- Holds a laboratory injector's cable bundle out over the module, so that the plugs don't carry it.
- Sits on a flat flange that runs from x 0 to x 22. Two M4 threads in the flange at x 13, 12 mm apart across the part, at y 95 and y 107.
- The bundle may be up to 13 mm thick and hangs underneath at x 117, held by a cable tie round both.
- Somebody will tug the cables: 20 N downward at the tie.
- Indoor use; hands and cable sleeves touch it.
- 600 a year.

This is a cantilever from the flange's edge at x 22 to the tie at x 117, so the tug gives 20 N x 95 mm = 1,900 N mm. A flat strip 24 x 3 mm, its edges broken by 0.5 mm, has a section modulus of 35.4 mm³ and sees 54 MPa, far below what 6061-T6 bears. It dips about 1.6 mm under the tug, which does a cable no harm, so I leave out folds and ribs.

A laser cuts the outline and both holes in one go. It runs from x 4 to x 128, which leaves 9 mm beyond the tie, in case the loop creeps outward. The 24 mm width gives the 13 mm bundle a broad seat and leaves material outside the two 4.5 mm screw holes. The corners are rounded to 2 mm to spare sleeves and fingers. That rounds the outline only: left sharp, with the laser's burr on them, the edges of both faces can cut fingers, sleeves and the tie. So after the laser all edges are deburred and broken by 0.5 mm, those of the holes too.

The part in build123d (millimetres):

```python
"""Cable shelf."""

from build123d import *

CLEAR = {2.5: 2.9, 3: 3.4, 4: 4.5}
SHELF_LEFT = 4
SHELF_RIGHT = 128
SHELF_Y = 101
SHELF_WIDE = 24
SHELF_THICK = 3
SHELF_EDGE = 0.5  # broken edges, to spare fingers, sleeves and the tie
SHELF_SCREWS = [(13, SHELF_Y + s * SHELF_WIDE / 4) for s in (-1, 1)]

with BuildPart() as shelf:
    with BuildSketch():
        with Locations(((SHELF_LEFT + SHELF_RIGHT) / 2, SHELF_Y)):
            RectangleRounded(SHELF_RIGHT - SHELF_LEFT, SHELF_WIDE, 2)
        with Locations(*SHELF_SCREWS):
            Circle(CLEAR[4] / 2, mode=Mode.SUBTRACT)
    extrude(amount=SHELF_THICK)
    chamfer(shelf.edges().group_by(Axis.Z)[0] + shelf.edges().group_by(Axis.Z)[-1], SHELF_EDGE)

result = shelf.part
```
